Four identical axles carry the wheels of a small tracked robot; two of them also carry a drive gear. Distances are outward from the robot's centre plane, in mm.

1. Gear: 3.94 bore, from 31.3 to 35.3, pressed on from the inner end and needing a stop.
2. Two bushes, 4.00 bore, with flange faces at 36.5 and 47.
3. Wheel: plastic hub face at 47.3; blind bore of 3.46, with its floor at 56.
4. Another gear turns just inside, at 30.5.
5. The axle goes in from inside, and must stay put with about 0.4 of end play and no loose retainers.
6. Torque 0.9 N m when a wheel is blocked, with 50 N across the axle at 52.5.
7. Indoor use; 20,000 a year.

A turned pin of free-cutting steel does all of this in one piece, 24.7 mm long. A collar of 5.8 x 1.1 mm has two jobs: the gear is pressed against its inner face, and its outer face runs on the inner bush. With the wheel's hub at the other end, that gives 0.1 + 0.3 = 0.4 mm of end play.

The journal is ground to 3.96 mm, 0.04 under the bushes. A relief 0.7 mm wide beside the collar lets the grinding wheel run out. Both ends are knurled to carry torque into gear and hub, and chamfered 0.4 mm to start the press.

The wheel seat steps down to 3.5 mm and is the weakest section. There 0.9 N m gives 107 MPa of shear, and 50 N at 5.2 mm gives 62 MPa of bending: about 195 MPa combined, roughly half of the steel's yield.

CAD program (CadQuery, mm):

```python
"""Axle. The output gear is pressed against one face of the collar; the other runs on the inner bush.
Z runs outward from the axle's inner end, which lies 31.3 from the robot's centre plane."""

import cadquery as cq

HUB_IN = 47.3
AXLE_D, SEAT_D, AXLE_IN, AXLE_OUT, AXLE_CHAMFER = 3.96, 3.5, 31.3, 56, 0.4  # both ends are knurled
SHOULDER_D, SHOULDER_T, NECK_D, NECK_W = 5.8, 1.1, 3.7, 0.7  # the axle's collar, and the grinding relief beside it
OUTPUT_OUT = 35.3
JOURNAL_IN = OUTPUT_OUT + SHOULDER_T


def at(z):
    return cq.Workplane("XY", origin=(0, 0, z))


axle = (
    at(0)
    .circle(AXLE_D / 2)
    .extrude(HUB_IN - AXLE_IN)
    .faces(">Z")
    .workplane()
    .circle(SEAT_D / 2)
    .extrude(AXLE_OUT - HUB_IN)
    .faces("<Z or >Z")
    .edges()
    .chamfer(AXLE_CHAMFER)
)
collar = at(OUTPUT_OUT - AXLE_IN).circle(SHOULDER_D / 2).extrude(SHOULDER_T)
neck = at(JOURNAL_IN - AXLE_IN).circle(AXLE_D).circle(NECK_D / 2).extrude(NECK_W)

result = axle.union(collar).cut(neck)
```
